- One of five equal plates that stand in a row behind a breaker's contacts, draw the arc in and split it.
- Datum: the rear face and centre line of the insulating chute that holds them.
- Chute: 12.8 mm clear between its sides and 7.7 mm from rear to front. Each plate has a pair of grooves, 1.15 mm wide at their narrowest and 14.5 mm across. They are open at the front and closed 1.5 mm from the rear.
- Case: ledges 12.2 mm apart, 0.1 mm in front of the chute, keep the plates in their grooves.
- Spacing: 2.6 mm from plate to plate.
- Moving contact: 6 mm wide. It sweeps across the row on the centre line and reaches back to 5.8 mm from the datum face, without touching. In a trip it stops with the rear edge of its face level with the fourth plate from the fixed contact.
- Gas leaves through the rear.
- Duty: arcs of a fault rated at 22 kA, in a closed indoor case.
- Volume: a million a year.

A million a year calls for a flat blank with no bends. I use 1 mm low-carbon steel, blanked at speed and nickel plated against rust. Steel matters because it is magnetic: the arc's own field pulls it toward the metal at the bottom of the notch.

The notch is 9.4 mm wide at the front, which leaves 1.7 mm on each side of the moving contact. It keeps that width for 3.2 mm, past the contact's deepest point, then tapers to 1.2 mm. The taper leads the arc down to the centre, where 2.2 mm of steel remains behind it.

At 2.6 mm spacing, 1.6 mm of air separates the plates. The moving contact stops level with the fourth plate, so one long arc is cut into five short ones in series at most. The fifth plate stands beyond the contact's face and adds little to the split, but the steel of all five takes up heat.

Ears 14.4 mm across sit in the grooves and rest on their closed ends. Below them the plate narrows to 12.4 mm to pass between the chute's sides.

CAD program (FreeCAD, mm):

```python
"""Arc plate. Its notch draws the arc down into the stack, which splits it.

X runs along the row, Y across it from the chute's centre line, Z forward; the chute's rear face is at Z = 3.
"""

import math

import FreeCAD as App
import Part
from FreeCAD import Vector

LEFT = -1
CHUTE_Y = (3, 10.7)
PLATE = 1
PLATE_HALF = 7.2
PLATE_EAR = 4.5
PLATE_OUTLINE = [(6.2, CHUTE_Y[0], 0.5), (6.2, PLATE_EAR), (PLATE_HALF, PLATE_EAR), (PLATE_HALF, CHUTE_Y[1], 0.5), (4.7, CHUTE_Y[1], 0.5), (4.7, 7.5, 1), (0.6, 5.2)]


def outline(points):
    """A polygon; a third number rounds that corner."""
    corners = [Vector(0, p[0], p[1]) for p in points]
    ends = []
    arcs = []
    for i, p in enumerate(points):
        corner = corners[i]
        if not p[2:]:
            ends.append((corner, corner))
            continue
        r = p[2]
        back = (corners[i - 1] - corner).normalize()
        ahead = (corners[(i + 1) % len(corners)] - corner).normalize()
        half_angle = back.getAngle(ahead) / 2
        start = corner + back * (r / math.tan(half_angle))
        end = corner + ahead * (r / math.tan(half_angle))
        middle = corner + (back + ahead).normalize() * (r / math.sin(half_angle) - r)
        arcs.append(Part.Arc(start, middle, end).toShape())
        ends.append((start, end))
    lines = [Part.makeLine(ends[i - 1][1], ends[i][0]) for i in range(len(ends))]
    return Part.Face(Part.Wire(Part.sortEdges(lines + arcs)[0]))


def handed(points, side):
    return [(side * x, *rest) for x, *rest in points]


def symmetric(half):
    return outline(half + handed(half, LEFT)[::-1])


plate = symmetric(PLATE_OUTLINE).translated(Vector(-PLATE / 2, 0, 0)).extrude(Vector(PLATE, 0, 0))

result = plate
Part.show(result)
```
